Enclose a relay's mains parts and clamp them to the sink. Origin: middle of the sink's face, z forward, y up.

- Copper plate 19.8 x 77.2 x 2.5, up to 125 °C. You press it down through M3 screws at x 6.2, y ±34.5, in steel sleeves 4.4 diameter, 3.5 long, flange 6 x 0.8.
- Board 18.8 x 53, top at z 11.6, on a plastic carrier: hold it down. The carrier's nut towers, 10.5 wide, stand under the lead pads at y ±29.2 to 38.5.
- Lead pads 10.4 wide at x -4.2, top z 15.2, ending at y ±38.3, with M4 screws at y ±34. Lugs 9 wide enter from the ends. Each pad may pull forward with 50 N.
- Front case seated at z 16, face z 30.5: y ±25.8 on the left, ±18 on the right. Its barbs reach x ±10.35 at y ±18.4 to 22.1, z 12.7 to 14.4.
- Cover lips hang outside y ±40 down to z 24.5.

No 12 mm finger may reach the pads. Module width 22.5 mm. 100,000 a year.

Mains parts on a plate at 125 °C ask for a stiff, flame-retardant plastic, and this many bays and ribs ask for a mould: PBT with 30 % glass, walls mostly 1.2 mm, 0.5° of draft.

The rim stops 0.3 mm short of the sink. The screws therefore press the copper plate, through the steel sleeves in two bosses, so their force bypasses the plastic.

Ribs reach down to z 11.6 and hold the board.

Each load bay is closed on three sides. Its ledges stand 9.2 mm apart, so a 9 mm lug passes, but they overlap the 10.4 mm pad by 0.6 mm a side. Over 8.4 mm of length, 50 N makes 5 MPa there. A guard wall across the mouth, from z 18.5 to 24.5, meets the cover's lip and leaves slots of 3.5 mm, too narrow for the finger.

Four side windows take the front case's barbs. Slides form these and the wire slots at the ends.

The model, in build123d:

```python
"""Housing."""

from build123d import *

WIDTH = 22.5
WALL, DRAFT = 1.2, 0.5
HOUSING_H = 80
STEP = 16
FRONT = 30.5
RIM, CEILING = 0.3, 14.5  # the rim stands clear of the sink, so the screws press the heat plate
BARRIER = (1.1, 2.4)  # the wall between load side and input side
CASE_LOAD, CASE_INPUT = 25.8, 18  # half heights of the front case
LOAD_X = -4.2
BAY_LEFT = -9.8
BAY_BACK = 27.2
SILL = 15
INPUT_X = 6.2
BORE_Y, BORE_D = 34.5, 6.4
LOAD_SEAT = 14.2
BAY_END = 38.6
LUG_W = 9.2
GUARD_X, GUARD_Z = -6.3, (18.5, 24.5)  # leaves only slots of 3.5 in a load bay's mouth, too narrow for the IEC 60529 finger
WINDOW_Y, WINDOW_Z, WINDOW_FRAME = (18.2, 22.3), (12.6, CEILING), (17.4, 23.3)
PANEL_H, PANEL_Z = 33, (3, 11.4)
HOOK_X = (9, 9.85)
BARB = 0.5
PLATE_T = 2.5
SLEEVE_D, SLEEVE_L, SLEEVE_FLANGE, SLEEVE_PRESS = 4.4, 3.5, (6, 0.8), 0.05  # carries the housing screw's force past the plastic
BORE_SEAT = PLATE_T + SLEEVE_L - SLEEVE_FLANGE[1]
LEAD_T = 1
PAD_W = 10.4
PAD_TOP = LOAD_SEAT + LEAD_T
BOARD_Z = 10
BOARD_T = 1.6
BOARD_H = 53
BOARD_TOP, BOARD_END, BOARD_RIB = BOARD_Z + BOARD_T, (BOARD_H / 2 - WALL, BOARD_H / 2), 18.1
BOTH = (1, -1)
SUB = Mode.SUBTRACT


def span(size, middle=0):
    return middle - size / 2, middle + size / 2


def times(side, pair):
    return side * pair[0], side * pair[1]


def widened(pair, by):
    return pair[0] - by, pair[1] + by


def mirrored(half):
    return [*half, *((-c[0], *c[1:]) for c in reversed(half))]


def block(xs, ys, zs, r=0, taper=DRAFT, mode=Mode.ADD):
    """A block with corners r (a peg, if r is half its side), full size at the first z and drafted toward the second."""
    w, h, rise = abs(xs[1] - xs[0]), abs(ys[1] - ys[0]), zs[1] - zs[0]
    base = Plane((sum(xs) / 2, sum(ys) / 2, zs[0]), x_dir=(1, 0, 0), z_dir=(0, 0, rise))
    with BuildPart() as lump:
        with BuildSketch(base):
            Circle(r) if 2 * r > w - 0.01 else RectangleRounded(w, h, r) if r else Rectangle(w, h)
        extrude(amount=abs(rise))
        if taper:
            draft(lump.faces().sort_by(Axis.Z)[1:-1], base, taper)
    add(lump.part, mode=mode)


def outline(plane, *corners):
    """A face through corners (u, v) or (u, v, radius)."""
    with BuildSketch() as flat:
        Polygon(*(c[:2] for c in corners), align=None)
        for r in sorted({c[2] for c in corners if len(c) == 3}):
            fillet([v for v in flat.vertices() if any((Vector(v) - Vector(c[:2])).length < 0.001 for c in corners if c[2:] == (r,))], r)
    return plane * flat.face()


def housing_room():
    with BuildPart() as room:
        block(span(WIDTH - 2 * WALL), span(HOUSING_H - 2 * WALL), (RIM, CEILING), r=0.5)
    return room.part


def terminal_rooms():
    """Under each load bay: the room in which a lead's pad and the carrier's tower go up to the ledges."""
    with BuildPart() as rooms:
        for end in BOTH:
            block(span(PAD_W + 0.35, LOAD_X), times(end, (BAY_BACK, BAY_END)), (BOARD_TOP, PAD_TOP))
    return rooms.part


half, top, above = WIDTH / 2, HOUSING_H / 2, FRONT + 1
side_wall, end_wall, boss = half - WALL + 0.25, top - WALL + 0.4, INPUT_X - BORE_D / 2 - WALL
mouth, arm = half - WALL - 0.15, HOOK_X[0] - BARB
with BuildPart() as housing:
    block(span(WIDTH), span(HOUSING_H), (RIM, FRONT), r=1)
    block((BARRIER[1], WIDTH), span(2 * HOUSING_H), (above, STEP), mode=SUB)  # corner recesses
    block(span(2 * WIDTH), span(2 * CASE_LOAD + 0.5), (above, STEP), mode=SUB)  # place of the front case
    add(housing_room(), mode=SUB)
    for end in BOTH:
        # Screw boss, the load bay's base, and ribs that hold the board down on the carrier
        block((boss, side_wall), times(end, (BORE_Y - BORE_D / 2 - WALL, end_wall)), (CEILING, PLATE_T))
        block((-side_wall, boss + 0.4), times(end, (BOARD_END[0], end_wall)), (CEILING, BOARD_TOP), taper=0)
        block((boss, side_wall), times(end, BOARD_END), (CEILING, BOARD_TOP), taper=0)
        block((BARRIER[1], arm - 0.3), span(1, end * BOARD_RIB), (CEILING, BOARD_TOP), taper=0)
        # Load bay, closed on three sides. Its ledges hold the pad down and keep the wire under the washer
        block((BAY_LEFT, BARRIER[0]), times(end, (BAY_BACK, top + 1)), (above, GUARD_Z[0]), mode=SUB)
        block(span(LUG_W, LOAD_X), times(end, (BAY_BACK + 0.2, top + 1)), (GUARD_Z[0], SILL), mode=SUB)
        block(widened((BAY_LEFT, BARRIER[0]), -0.2), times(end, (BAY_END - 0.2, top + 1)), (GUARD_Z[0], SILL), mode=SUB)
        block((GUARD_X, BARRIER[0] + 0.2), times(end, (BAY_END - 0.1, top - 0.2)), GUARD_Z)
        # Corner bore, latch windows, and the recess's bevelled edge
        block(span(BORE_D, INPUT_X), span(BORE_D, end * BORE_Y), (STEP, BORE_SEAT), r=BORE_D / 2, mode=SUB)
        with Locations((INPUT_X, end * BORE_Y)):
            Hole((SLEEVE_D - SLEEVE_PRESS) / 2)
        for side in BOTH:
            block(times(side, (mouth - 0.15, WIDTH)), times(end, WINDOW_Y), WINDOW_Z, taper=0, mode=SUB)
        block((half - 0.25, WIDTH), times(end, WINDOW_FRAME), (PANEL_Z[1], STEP), taper=0, mode=SUB)
        bevel = outline(Plane.XZ.offset(-end * WINDOW_Y[1]), (half - 0.9, STEP), (half, STEP), (half, STEP - 0.6))
        extrude(bevel, top, dir=(0, end, 0), mode=SUB)
    add(terminal_rooms(), mode=SUB)
    # Mouth for the board's tall parts and terminals, with a notch for each right-hand hook of the front case
    for xs, y in (((-mouth, BARRIER[0]), CASE_LOAD - WALL), ((0, mouth), CASE_INPUT - WALL), ((arm, mouth), WINDOW_Y[1])):
        block(xs, (-y, y), (STEP, CEILING), taper=0, mode=SUB)
    block((arm - 0.3, side_wall), span(WALL), (CEILING, BOARD_TOP), taper=0)  # holds the board down between the input terminals
    panel = outline(Plane.YZ.offset(half - 0.2), *mirrored([(PANEL_H / 2, z, 1) for z in PANEL_Z]))  # for the heat warning
    extrude(panel, 1, dir=(1, 0, 0), mode=SUB)

result = housing.part
```
